Top plate of a small teaching car: it carries the electronics and 0.3 kg of load. Positions in mm from the car's middle, nose to −x, mirrored left to right except the controller's.

It rests on M3 pillars at (±97,42) and (0,37.5); wheels fill y beyond 60. M3 fixings: battery box (62.5,10), (62.5,30); lamp boards (−88.5,19.5), (−88.5,35.5); receiver and buzzer boards (−60,35), (−44,35); controller (28.3,−21.5), (23.2,30.5), (−4.8,30.5), (−20,−20.3).

The small boards lie flat, with solder joints 1.4 proud at 2.54 pitch: along y, three at (−84,27.5) and two at (−96.8,27.5); along x, three at (−52,30.5) and three at (−52,45.7). A servo, 22.8 × 12.2, hangs through at (−67.3,0), M2 screws 27.8 apart along x, its flat lead, 3.9 × 1.3, folded against the front end during fitting. Lead bundles rise at (±37,0), a strap at (91,23). 20,000 a year.

This is a flat plate with many openings and little load, so it is laser-cut acrylic, 3 mm thick. With 3 N midway between pillars 97 mm apart the moment is 73 N mm; the narrowest section, beside a 20 mm lead opening, is still 58 mm wide, so this load adds less than 1 MPa. The thickness also swallows the 1.4 mm solder joints.

The joints get slots 2.8 mm wide. The outer legs of the receiver and buzzer are different: a closed slot there would end almost at the plate's slanting edge and leave a sliver, so I open it outward as a notch.

The servo's window is 23.3 × 12.7 mm, with 2.4 mm screw slots running into it. That length has no room for the folded lead, so a notch 5 mm wide in the front end brings the way through to 24.55 mm.

M3 holes are 3.4 mm. The edge widens to y = 54 beside the wheels, which leaves them 6 mm. A few spare holes remain.

The part in CadQuery (millimetres):

```python
"""Upper deck."""

import cadquery as cq

SIDES = (-1, 1)
DECK_T = 3
M3_HOLE = 3.4
M2_HOLE = 2.4
JOINT_RELIEF = 2.8  # width of the openings that take the boards' solder joints
NOTCH_DEPTH = 12
DECK_EDGE = [(-109, 43.5, 8), (-68, 54, 3), (-56, 54, 1), (-42, 42, 2), (42, 42, 2), (56, 54, 1), (68, 54, 3), (102, 44.5, 3), (102, 38.5, 2.5), (96.5, 35, 2)]  # x, y, corner radius
PILLARS = [(x, s * y) for x, y in ((-97, 42), (0, 37.5), (97, 42)) for s in SIDES]
CABLE_HOLE_X = 37
CABLE_HOLE_D = 20
STRAP_SLOT = (3.2, 11)
STRAP_SLOTS = [(x, s * 23) for x in (-104.5, 91) for s in SIDES]
UPPER_SPARE_HOLES = [(-103, 0, 6), (-72, 41, 8), (-72, -41, 8), (-93, 13, M3_HOLE), (-93, -13, M3_HOLE), (34, 33, M3_HOLE), (34, -33, M3_HOLE)]  # x, y, diameter
PAN_X = -72.6
SERVO_L = 22.8
SERVO_W = 12.2
SERVO_MID = 5.3
SERVO_HOLES = [(SERVO_MID + s * 13.9, 0) for s in SIDES]
SERVO_LEAD_WAY = (1.5, 5)  # depth from the case and width of the notch that its lead passes
PITCH = 2.54  # pin headers
MODULE_HOLES = [(0, s * 8) for s in SIDES]
MODULE_HEADER_X = 4.5
LAMP_X = -8.3  # the LED's legs
RECEIVER_X = -11.5
RECEIVER_LEGS = 0.8  # behind its middle
MODULES = {"left lamp": (-88.5, -27.5, 0), "right lamp": (-88.5, 27.5, 0), "receiver": (-52, -35, 90), "buzzer": (-52, 35, -90)}  # x, y, turn
UNO_AT = (30.8, -35.5)
UNO_HOLES = [(13.97, 2.54), (66.04, 7.62), (66.04, 35.56), (15.24, 50.8)]  # the last has no room for a screw head
BOX_X = 62.5
BOX_SCREWS = [(0, y) for y in (-30, -10, 10, 30)]  # between the cells, clear of their sleeves


def rounded_outline(corners):
    """A plate through corners (x, y, radius)."""
    plate = cq.Workplane("XY").polyline([c[:2] for c in corners]).close().extrude(DECK_T)
    for x, y, radius in corners:
        if radius:
            plate = plate.edges(cq.selectors.NearestToPointSelector((x, y, DECK_T / 2))).fillet(radius)
    return plate


def both_sides(half):
    """Corners mirrored about the x axis, anticlockwise."""
    return [(x, -y, r) for x, y, r in half] + half[::-1]


def rounded_rect(workplane, length, width, radius):
    """A cutter with rounded corners at each point of the workplane."""
    return workplane.rect(length, width).extrude(DECK_T).edges("|Z").fillet(radius)


MODULE_PLACES = {name: cq.Location((x, y, 0), (0, 0, 1), turn) for name, (x, y, turn) in MODULES.items()}
BOX_PLACE = cq.Location((BOX_X, 0, 0))
UNO_PLACE = cq.Location((*UNO_AT, 0), (0, 0, 1), 90)


def in_plan(place, points):
    return [(place * cq.Location((x, y, 0))).toTuple()[0][:2] for x, y in points]


def deck_blank():
    """The outline with its pillar holes and cable openings."""
    return (
        rounded_outline(both_sides(DECK_EDGE))
        .cut(cq.Workplane("XY").pushPoints(PILLARS).circle(M3_HOLE / 2).extrude(DECK_T))
        .cut(cq.Workplane("XY").rarray(2 * CABLE_HOLE_X, 1, 2, 1).circle(CABLE_HOLE_D / 2).extrude(DECK_T))
    )


screws = [p for place in MODULE_PLACES.values() for p in in_plan(place, MODULE_HOLES)] + in_plan(UNO_PLACE, UNO_HOLES) + in_plan(BOX_PLACE, BOX_SCREWS)

deck = deck_blank()
deck = deck.cut(rounded_rect(cq.Workplane("XY").pushPoints(STRAP_SLOTS[2:]), *STRAP_SLOT, 0.8))
deck = deck.cut(cq.Workplane("XY").pushPoints(screws).circle(M3_HOLE / 2).extrude(DECK_T))
for x, y, diameter in UPPER_SPARE_HOLES:
    deck = deck.cut(cq.Workplane("XY").center(x, y).circle(diameter / 2).extrude(DECK_T))

for name, place in MODULE_PLACES.items():  # under each module's solder joints
    module = cq.Workplane(cq.Plane(place))
    deck = deck.cut(module.pushPoints([(MODULE_HEADER_X, 0)]).slot2D(2 * PITCH + JOINT_RELIEF, JOINT_RELIEF, 90).extrude(DECK_T))
    if "lamp" in name:
        deck = deck.cut(module.pushPoints([(LAMP_X, 0)]).slot2D(PITCH + JOINT_RELIEF, JOINT_RELIEF, 90).extrude(DECK_T))
    else:  # these legs lie so near the deck's edge that their opening is a notch
        notch_x = RECEIVER_X + RECEIVER_LEGS + JOINT_RELIEF / 2 - NOTCH_DEPTH / 2
        deck = deck.cut(rounded_rect(module.pushPoints([(notch_x, 0)]), NOTCH_DEPTH, 2 * PITCH + JOINT_RELIEF, 1.2))

# window of a 9 g servo, its screw slots open to it
servo = cq.Workplane("XY", origin=(PAN_X + SERVO_MID, 0, 0))
deck = deck.cut(rounded_rect(servo, SERVO_L + 0.5, SERVO_W + 0.5, 0.5))
deck = deck.cut(servo.slot2D(SERVO_HOLES[1][0] - SERVO_HOLES[0][0] + M2_HOLE, M2_HOLE).extrude(DECK_T))
# the lead's way as the servo goes in, under its front ear
deck = deck.cut(rounded_rect(servo.pushPoints([(-SERVO_L / 2, 0)]), 2 * SERVO_LEAD_WAY[0], SERVO_LEAD_WAY[1], 0.5))

result = deck
```
